- Floor for a robot's light-sensing eye, on top of the servo that turns it. Two a year.
- Datum: the servo's turning axis; x to the right, y forward.
- Below: three posts with M3 threads, at (-5, 14), (5, 14) and (-5, -34) mm. Their tops are level with the servo's case, which is 20 mm wide and reaches from y = -30 to 10 mm.
- Above: a circuit board 25 mm wide, from y = -38 to 18 mm, with an ear at its rear right corner that reaches x = 18.5 mm. It stands on 3 mm spacers of 5 mm diameter over the same posts. Its soldered underside must not be touched.
- The screws pass through board, spacers and this piece into the posts.
- Load: the board and a small sensor head, a few tens of grams, turned quickly from side to side.

Three posts hold the eye, and one of them stands 48 mm behind the other two. A stiff floor ties their tops together and keeps fingers and leads off the soldered side of the board, except under its ear, which is taped.

The load is a few tenths of a newton, so 1 mm aluminium sheet is enough. It lies flat on the posts and on the servo's case, which supports it between them. Laser-cutting gives the outline and holes in one pass, with no bends.

The tray is 29 mm wide and 56 mm long. It matches the board's length and stands out 2 mm on each side, so a knock there meets metal first. Only the board's ear overhangs it, by 4 mm over a length of 14 mm. There the tray alone would leave the soldered side open to fingers, and the outer joint of a plug socket lies 1.3 mm beyond the tray's edge. So the ear's underside is covered with insulating tape, 6 mm wide and 14 mm long, before the board is fitted. A metal ear on the tray would cover it too, but would clear the cable conduit between the robot's two eyes by only about 0.4 mm, with the left eye turned fully outward and tipped fully back. The corners have a 3 mm radius.

The three holes are 3.4 mm. That leaves the M3 screws room to find posts that aren't quite in place, while the 5 mm spacers still bear on metal all round.

The model, in FreeCAD:

```python
"""Eye tray."""

import FreeCAD as App
import Part
from FreeCAD import Vector

CLEAR = {2: 2.2, 2.5: 2.7, 3: 3.4}  # clearance holes
EYE_POSTS = [(-5, 14), (5, 14), (-5, -34)]  # over the pan servo's flange holes
TRAY_HALF = 14.5  # the board's ear overhangs it and is taped underneath
TRAY_Y = (-38, 18)
TRAY_T = 1
TRAY_R = 3

tray = Part.makeBox(2 * TRAY_HALF, TRAY_Y[1] - TRAY_Y[0], TRAY_T, Vector(-TRAY_HALF, TRAY_Y[0], 0))
corners = [e for e in tray.Edges if e.BoundBox.ZLength > TRAY_T / 2]
tray = tray.makeFillet(TRAY_R, corners)

holes = [Part.makeCylinder(CLEAR[3] / 2, TRAY_T + 2, Vector(x, y, -1)) for x, y in EYE_POSTS]
result = tray.cut(holes)

Part.show(result)
```
